Stops the forward travel of an air cylinder's rear rod and shrouds the adjuster on it. Datum: rear face of the flange that carries it; forward is positive.

- Flange: steel, 3 mm thick, 30.2 mm hole; permanently joined to this part. Ahead of it, a bracket with a 30 mm bore centres this part.
- Around it, on a 24 mm radius: two screw heads, 10 mm across and 6 mm high, and two 5 mm guide rods that come 30 mm out of the flange.
- Through it: a 16 mm rod.
- Adjuster: 24 mm diameter, 40 mm long, landing at −28 mm on a urethane washer 28 × 18 × 2 mm. The washer must stay put when the adjuster lifts.
- Load: 603 N forward, and blows of 0.14 J.
- 400 a year, for indoor use.

The washer needs a firm wall in front of it, and the adjuster needs a clear way in from the rear. I turn the tube from S235 and bore it 27 mm from both ends, which leaves a 5 mm web with an 18 mm hole for the rod. Under 603 N the web bends to only about 6 MPa.

Right behind the web a groove of 28.2 mm diameter, 2 mm wide, takes the washer. It is squeezed through the 27 mm bore and springs out, so it can't follow the adjuster.

The outside is 34 mm and flares to 37 mm at the flange, which gives a seat for the load and still misses the screw heads by 0.5 mm. That gap has no room for a weld bead: a 2 mm fillet all round would run 1.5 mm under the heads. So the foot is welded to the flange in four runs only, each 10 mm long with a 2 mm leg, midway between the screw heads and the guide rods. The load presses the foot onto the flange, so the welds need only keep it there. A 29.9 mm spigot, 6 mm long, passes the flange and enters the bracket by 3 mm. The tube runs 69 mm back from the flange, so it covers the adjuster at the end of its travel. It is blackened after welding.

The part in CadQuery (millimetres):

```python
"""Stop tube."""

import math
import cadquery as cq

LEAD = 0.5  # lead-in chamfer
BRACKET_BORE = 30
STOP_D, STOP_L, STOP_EDGE = 34, 69, 0.8
FOOT_D, FOOT_R = 37, 9  # the tube flares into its weld on the flange
FOOT_L = math.sqrt(FOOT_R**2 - (FOOT_R - (FOOT_D - STOP_D) / 2) ** 2)
STOP_BORE, STOP_WEB_AT, STOP_WEB, STOP_WEB_BORE = 27, 26, 5, 18  # this web backs the buffer
BUFFER_D = 28
BUFFER_T = 2
BUFFER_GROOVE_D = BUFFER_D + 0.2  # the buffer springs out into it, and stays when the sleeve lifts
STOP_SPIGOT_D, STOP_SPIGOT_L = BRACKET_BORE - 0.1, 6

web = -STOP_WEB_AT
tube = (
    cq.Workplane("XZ")
    .moveTo(STOP_BORE / 2 + LEAD, -STOP_L)
    .lineTo(STOP_D / 2 - STOP_EDGE, -STOP_L)
    .lineTo(STOP_D / 2, STOP_EDGE - STOP_L)
    .lineTo(STOP_D / 2, -FOOT_L)
    .tangentArcPoint((FOOT_D / 2, 0), relative=False)  # the blend at the foot
    .lineTo(STOP_SPIGOT_D / 2, 0)
    .lineTo(STOP_SPIGOT_D / 2, STOP_SPIGOT_L - LEAD)
    .lineTo(STOP_SPIGOT_D / 2 - LEAD, STOP_SPIGOT_L)
    .lineTo(STOP_BORE / 2, STOP_SPIGOT_L)
    .lineTo(STOP_BORE / 2, web + STOP_WEB)
    .lineTo(STOP_WEB_BORE / 2, web + STOP_WEB)
    .lineTo(STOP_WEB_BORE / 2, web)
    .lineTo(BUFFER_GROOVE_D / 2, web)
    .lineTo(BUFFER_GROOVE_D / 2, web - BUFFER_T)
    .lineTo(STOP_BORE / 2, web - BUFFER_T)
    .lineTo(STOP_BORE / 2, LEAD - STOP_L)
    .close()
    .revolve(360, (0, 0), (0, 1))
)

result = tube
```
